Air valves ride behind the beam of a lifting tool. Design their shelf, 80 a year. Datum: valve seat plane z = 0, x along the beam from its middle, y backward from its centre line.

- Beam: back face y = 20, from z = 71 to 111. Permanent joint.
- M4 screws from above, x/y: 83/126, 107/90, 3/141, -23/115, 3/101, -23/75, -75/116, -95/100, -115/116, -135/100, 48/188, 28/172, -35/188, -105/172, 53/244, 37/224, -72/244, -88/224.
- From below, for an air tank: -103/76, 103/36.
- Hose clip: M4 from behind, x = 112, z = 59.
- Valves cover x = -140 to 113, back to y = 249.
- Tubes run forward under the beam, x = -42 to 64, z = 28 to 64.
- Load about 2 kg; the seat must stay flat.

The valves sit lower than the beam, so the shelf is an angle: a flat seat and a leg that rises to the beam's back. One laser-cut S235 blank with one bend makes both, and welds to the beam.

The leg ends at z = 104 and laps the beam by 33 mm. A notch 150 mm wide, open upward from z = 22, lets the tubes through and leaves two legs of 70 mm, one at each side. The sill below it keeps a stiff edge along the bend. One leg also takes the hose clip.

The seat is 290 mm wide and reaches back to y = 255, just beyond the last valves. Its rear corners are rounded to 8 mm.

Thickness comes from the threads: 4 mm gives M4 nearly six turns, so all 21 screws hold without nuts, which nobody could reach behind the tank. The bend's inside radius equals the thickness.

The part in OpenSCAD (millimetres):

```openscad
// Valve shelf. An angle whose top face is z = 0. Its leg lies against the beam's back, and the tubes pass through its notch.

$fn = 96;
eps = 0.01;

SIDES = [-1, 1];
MANIFOLD_SCREWS = [18, 12];
VALVE_SCREWS = [10, 8];
VALVE_PORTS = 20;
INLINE_SCREWS = [VALVE_SCREWS[1], VALVE_SCREWS[0]];
REGULATOR_SCREWS = [13, 13];
EJECTOR_SCREWS = [35, 8];
TANK_SCREWS = [103, 20];
ALARM_TANK_Y = 56;
SHELF_W = 290;  // it lies opposite the handle, so that the tool hangs level
SHELF_BACK = 255;
SHELF_T = 4;
SHELF_TOP = 286;
SHELF_LEG = 104;
SHELF_NOTCH = [150, 22];
PILOT_ROW = 108;  // behind the beam's centre line
VACUUM_ROW = 180;
REAR_ROW = 234;
TOOL_MANIFOLD_X = 95;
REGULATOR_X = -10;
SELECTOR_X = -85;
WARNING_X = -125;
MEMORY_X = 38;
EJECTOR_X = -70;
BLOW_OFF_X = 45;
ARMING_X = -80;
CLIP_TAB = 17;
TAIL_CLIP_Z = 345;
BEAM_W = 40;
THREAD = 4;

front = BEAM_W / 2;
notch = SHELF_NOTCH[0];
sill = SHELF_NOTCH[1];
corner_r = 2 * SHELF_T;

// Points of a quarter arc about c, from angle a to angle b.
function arc(c, r, a, b, n = $fn / 4) =
    [for (i = [0:n]) let (t = a + (b - a) * i / n) c + r * [cos(t), sin(t)]];

// The angle's profile; x is the distance behind the beam's centre line, y the height.
module section() {
    bend = [front + corner_r, SHELF_T];
    polygon(concat(
        [[front, SHELF_LEG]],
        arc(bend, corner_r, 180, 270),
        [[SHELF_BACK, -SHELF_T], [SHELF_BACK, 0]],
        arc(bend, SHELF_T, 270, 180),
        [[front + SHELF_T, SHELF_LEG]]
    ));
}

// Rounds the rear corner on the +x side.
module rear_corner() {
    translate([SHELF_W / 2 - corner_r, SHELF_BACK - corner_r, -SHELF_T - eps])
        linear_extrude(SHELF_T + 2 * eps)
            difference() {
                square(corner_r + eps);
                circle(corner_r);
            }
}

module tube_notch() {
    translate([0, SHELF_BACK, sill])
        rotate([90, 0, 0])
            linear_extrude(SHELF_BACK)
                offset(r = corner_r) offset(delta = -corner_r)
                    translate([-notch / 2, 0]) square([notch, SHELF_LEG]);
}

// A threaded hole down through the sheet, from z = 0.
module tapped() {
    translate([0, 0, -SHELF_T - eps])
        cylinder(d = THREAD, h = SHELF_T + 2 * eps);
}

// The two diagonal holes where a unit is screwed down.
module screw_seats(screws) {
    for (i = SIDES)
        translate([i * screws[0], i * screws[1], 0]) tapped();
}

module shelf_holes() {
    // manifold
    translate([TOOL_MANIFOLD_X, PILOT_ROW, 0]) rotate([0, 0, 90]) screw_seats(MANIFOLD_SCREWS);
    // load and preset regulators
    for (i = SIDES)
        translate([REGULATOR_X, PILOT_ROW + i * VALVE_PORTS, 0]) screw_seats(REGULATOR_SCREWS);
    // selector, warning and memory valves
    for (p = [[SELECTOR_X, PILOT_ROW], [WARNING_X, PILOT_ROW], [MEMORY_X, VACUUM_ROW]])
        translate(concat(p, 0)) screw_seats(VALVE_SCREWS);
    // ejector
    translate([EJECTOR_X, VACUUM_ROW, 0]) screw_seats(EJECTOR_SCREWS);
    // blow-off and arming valves
    for (x = [BLOW_OFF_X, ARMING_X])
        translate([x, REAR_ROW, 0]) screw_seats(INLINE_SCREWS);
    // alarm tank, under the shelf
    translate([0, ALARM_TANK_Y, 0]) mirror([1, 0, 0]) screw_seats(TANK_SCREWS);
    // tail clip, on the leg
    translate([TOOL_MANIFOLD_X + CLIP_TAB, front + SHELF_T, TAIL_CLIP_Z - SHELF_TOP])
        rotate([-90, 0, 0]) tapped();
}

difference() {
    rotate([90, 0, 90])
        linear_extrude(SHELF_W, center = true) section();
    rear_corner();
    mirror([1, 0, 0]) rear_corner();
    tube_notch();
    shelf_holes();
}
```
